- Job: a buried nut for a heater's terminal stud, which also passes 3 A from the stud to the heating wire.
- Datum: the centre of its ceramic pocket, which is 11.6 × 29.4 mm and 3.2 mm deep with 1.5 mm corner radii. At the wire's end its side walls stop 9.4 mm from the centre, and a wider mouth leaves room for the wire.
- Stud: 10-32 UNF, on the long centreline, 9.5 mm from the centre. It enters from the pocket's roof with 2.7 mm of thread, and its plain shank then jams in the hole's mouth at 3 N m. The ceramic pocket must take that torque.
- Wire: 0.4 mm nickel-chromium, parallel to the long side and 5.8 mm from the centreline. In half of the pieces it comes from the end away from the stud, and in the other half from the stud's end. It stops 10.5 mm from the centre.
- Clamping then pulls the piece against the roof with 700 N.
- Near 215 °C, and out of reach for good once the heater is closed.
- 20,000 a year.

Nobody can reach this piece again, so it must hold its thread, its wire and its place for life. It is a plate of stainless steel 304, blanked from strip, then drilled and tapped. The steel welds to the nickel-chromium wire and does not rust.

It measures 29 × 11.2 mm, 0.2 mm a side inside the pocket. The length gives the 3 N m a long lever, so the ceramic sees small forces. The width also puts the long edge at 5.6 mm from the centreline, exactly where the wire's flank lies. The wire overlaps the plate's last 4 mm. The corner radius takes 1.5 mm of that, so the wire touches the edge for 2.5 mm and is welded there.

The plate is 3 mm thick, so the stud's 2.7 mm of thread does not come out below. Jamming at 3 N m loads the thread with about 3 / (0.2 × 0.00483) = 3,100 N, spread over about three turns. Corner radii of 1.5 mm match the pocket.

The part in OpenSCAD (millimetres):

```openscad
// Anchor. A buried nut plate, tapped 10-32 UNF. The heating wire is welded along its edge. The origin is the centre of its lower face, and the stud enters from above.

$fn = 96;

STUD_X = 9;
STUD_STEP = 19;
PASS_PITCH = 9;
WIRE_D = 0.4;
COIL_R = 1.3;
LEAD_X = [for (side = [-1, 1]) side * PASS_PITCH / 2 - COIL_R];  // the heating wire is coiled in two legs, side by side; it leaves them this far from the middle between them
STUD_D = 4.83;
ANCHOR_W = 2 * (PASS_PITCH - LEAD_X[0] - WIRE_D / 2 - STUD_X);  // its long edge meets the wire's flank
ANCHOR_L = 29;
ANCHOR_T = 3;
ANCHOR_R = 1.5;

eps = 0.01;

module rounded_rectangle(w, l, r) {
    offset(r = r)
        square([w - 2 * r, l - 2 * r], center = true);
}

module anchor() {
    difference() {
        linear_extrude(height = ANCHOR_T)
            rounded_rectangle(ANCHOR_W, ANCHOR_L, ANCHOR_R);
        translate([0, -STUD_STEP / 2, -eps])
            cylinder(h = ANCHOR_T + 2 * eps, d = STUD_D);
    }
}

anchor();
```
